Two people pull a 45 kg rack unit out by a pair of grips on its front panel, so each grip must bear 230 N, just over half the weight, straight outward. The panel is 3 mm thick and has two 5.5 mm holes, 140 mm apart on a vertical line, reached from behind; nothing may stand more than 62 mm ahead of the panel, and a gloved hand must fit behind the grip. The part is touched and wiped with alcohol for years, and 1,200 are needed annually.

I bend a U from 10 mm round 304 rod and polish it. Stainless needs no paint that hands and alcohol would wear off, and a bent rod needs no tool of its own.

Taken as a simple beam over the 140 mm between legs, the grip sees 230 × 140 / 4 = 8,050 N·mm. The rod's section modulus is 98 mm³, so the stress is 82 MPa. That is well under the 205 MPa yield, and the stiff corners lower it further.

The rod's centre stands 45 mm out. This leaves 40 mm behind the grip for gloved fingers, and the outside reaches 50 mm. The corners have a 20 mm centreline radius, two rod diameters, which leaves 100 mm of straight grip.

Both ends are drilled and tapped M5, 12 mm deep, for screws from behind the panel. No fastener shows at the front.

The part in CadQuery (millimetres):

```python
"""Handle. The panel's front face is z = 0, z points straight out of it, and y is vertical."""

import cadquery as cq

HANDLE_SPAN = 140
HANDLE_OUT = 45
HANDLE_D = 10
HANDLE_R = 20

THREAD_D, THREAD_DEPTH = 5, 12
TAP_DRILL, TAP_RUNOUT = 4.2, 3


def tapped(d, depth):
    """Blind thread, with the tap drill's run-out and point beyond it."""
    core, end = TAP_DRILL, depth + TAP_RUNOUT
    return (
        cq.Workplane("XZ")
        .polyline([
            (0, 0),
            (d / 2, 0),
            (d / 2, depth),
            (core / 2, depth),
            (core / 2, end),
            (0, end + 0.3 * core),
        ])
        .close()
        .revolve(360, (0, 0, 0), (0, 1, 0))
    )


y = HANDLE_SPAN / 2
path = (
    cq.Workplane("YZ")
    .moveTo(-y, 0)
    .lineTo(-y, HANDLE_OUT - HANDLE_R)
    .tangentArcPoint((-y + HANDLE_R, HANDLE_OUT), relative=False)
    .lineTo(y - HANDLE_R, HANDLE_OUT)
    .tangentArcPoint((y, HANDLE_OUT - HANDLE_R), relative=False)
    .lineTo(y, 0)
)
handle = cq.Workplane("XY", origin=(0, -y, 0)).circle(HANDLE_D / 2).sweep(path)

thread = tapped(THREAD_D, THREAD_DEPTH)
result = handle.cut(thread.translate((0, -y, 0))).cut(thread.translate((0, y, 0)))
```
